Cooling water must cross the inside of a hook-shaped copper arm, sand cast at over 1,100 °C, from a port on its back to a chamber in its nose. From the arm's pivot, the port is an 11.5 mm drilling at x = 228 mm that ends at y = 546. At the nose an 8.8 mm drilling enters at (735, 223) and runs 52 mm toward (693, 254). The arm's back slopes from y = 570 at the port to a corner at (742, 534), rounded 190 mm, and then drops along x = 742. The passage lies 8.5 mm above the arm's middle plane, with another 8.5 mm below it. It carries 2 l/min at 4 bar; 60 arms are cast a year.

No drill follows a hook, so the passage is a tube that the arm is poured round. It has to survive molten copper alloy, and 304 stainless melts some 300 °C higher.

I use 6.35 x 0.9 mm tube. Its 4.55 mm bore passes 2 l/min at 33,300 / 16.3 = 2,050 mm/s, about 2 m/s. The tube above and the one below lie 17 mm apart, so more than 10 mm of metal can flow between them.

The line keeps 20 mm inside the arm's back, so it turns the big corner at 170 mm. The tight bends near the ends are 12.7 mm, twice the tube's diameter. All bends lie in one plane, which lets the tube lie flat in the mould. Both ends open into the drillings, which cut across the tube, so no joint has to be sealed.

The model, in CadQuery:

```python
"""Supply tube, as it stays in the arm once its two ends are drilled away.

The arm's pivot is at x = y = 0. z = 0 lies on the tube's own centre line, 8.5 above the arm's middle plane.
"""

from math import radians, sin, tan
import cadquery as cq

WELD_X, WELD_Y = 565, -9  # where the caps of the two welding electrodes meet
DRILL_POINT = 118
NPT_1_8_DRILL, NPT_1_4_DRILL = 8.8, 11.5  # 1/8-27 and 1/4-18: straight NPSF ports, which take NPT fittings
TUBE_D, TUBE_WALL, TUBE_R, TUBE_STUB = 6.35, 0.9, 12.7, 35  # water tubes of 1/4 in, cast in one above the other; their ends stand out of the casting until they are drilled away
PORT_PITCH = 34
NOSE_NARROW = 23
HOOK_ANGLE, HOOK_REACH, HOOK_LEG = 54, 151, 37  # the slant of the electrode holder that stands in the arm's nose, its length to the bend and on to the weld
HOOK_BACK_X, HOOK_BACK_Y, HOOK_BACK_R, HOOK_SLOPE = 742, 534, 190, 4
HOOK_TUBE_IN = 20
HOOKED_PORT_X = 228
HOOKED_PORT_Y = 575
HOOKED_RETURN = 73
HOOKED_TUBE_SIDE = 27

UP = (0, 0, 1)
HOOKED_NOSE = (
    cq.Location((WELD_X, WELD_Y + HOOK_LEG, 0))
    * cq.Location((0, 0, 0), UP, HOOK_ANGLE + 180)
    * cq.Location((-HOOK_REACH, 0, 0))
)
HOOKED_TUBE_RADII = [TUBE_R, HOOK_BACK_R - HOOK_TUBE_IN, TUBE_R, TUBE_R]


def on(place, x, y=0.0):
    """A point of that place."""
    return (place * cq.Location((x, y, 0))).toTuple()[0][:2]


def hook_back(x, inset=0.0):
    """A point on the sloping back of the hooked arm's beam, or that far inside it."""
    return x, HOOK_BACK_Y + (HOOK_BACK_X - x) * tan(radians(HOOK_SLOPE)) - inset


def beside_hooked_nose(side, x):
    """Where the line that runs beside the holder, that far toward the wide side, reaches x."""
    x0, y0 = on(HOOKED_NOSE, 0, -side)
    return x, y0 + (x - x0) * tan(radians(HOOK_ANGLE))


def bent_line(points, radii):
    """A line through the points, with its corners rounded."""
    points = [cq.Vector(*p) for p in points]
    line = cq.Workplane("XY").moveTo(points[0].x, points[0].y)
    for before, corner, after, r in zip(points, points[1:], points[2:], radii):
        a, b = (before - corner).normalized(), (after - corner).normalized()
        half = a.getAngle(b) / 2
        start, end = corner + a * (r / tan(half)), corner + b * (r / tan(half))
        middle = corner + (a + b).normalized() * (r / sin(half) - r)
        line = line.lineTo(start.x, start.y).threePointArc((middle.x, middle.y), (end.x, end.y))
    return line.lineTo(points[-1].x, points[-1].y).wire()


def drilling(at, toward, d, depth):
    """A drilled hole with its point, from the end of a stub."""
    along = (cq.Vector(*toward) - cq.Vector(*at)).normalized()
    plane = cq.Plane(origin=(*at, 0), xDir=UP, normal=cq.Vector(*UP).cross(along))
    point = d / 2 / tan(radians(DRILL_POINT / 2))
    return (
        cq.Workplane(plane)
        .polyline([(0, -1), (d / 2, -1), (d / 2, depth), (0, depth + point)])
        .close()
        .revolve(360, (0, 0), (0, 1))
    )


# Corners of the supply tube, from its stub at the port to its stub at the plug
x = HOOK_BACK_X - HOOK_TUBE_IN
back = HOOKED_RETURN + PORT_PITCH
points = [
    (HOOKED_PORT_X, HOOKED_PORT_Y + TUBE_STUB),
    hook_back(HOOKED_PORT_X, HOOK_TUBE_IN),
    hook_back(x, HOOK_TUBE_IN),
    beside_hooked_nose(HOOKED_TUBE_SIDE, x),
    on(HOOKED_NOSE, -back, -HOOKED_TUBE_SIDE),
    on(HOOKED_NOSE, -back, NOSE_NARROW + TUBE_STUB),
]

# The port's and the plug's drilling as the tube meets them
tube_y = hook_back(HOOKED_PORT_X + PORT_PITCH / 2, HOOK_TUBE_IN)[1]
port_depth = abs(tube_y - HOOKED_PORT_Y) + 3 + TUBE_STUB
plug_depth = NOSE_NARROW + HOOKED_TUBE_SIDE + 2 + TUBE_STUB

result = (
    cq.Workplane(cq.Plane(origin=(*points[0], 0), xDir=UP, normal=(0, -1, 0)))
    .circle(TUBE_D / 2)
    .circle(TUBE_D / 2 - TUBE_WALL)
    .sweep(bent_line(points, HOOKED_TUBE_RADII))
    .cut(drilling(points[0], points[1], NPT_1_4_DRILL, port_depth))
    .cut(drilling(points[-1], points[-2], NPT_1_8_DRILL, plug_depth))
)
```
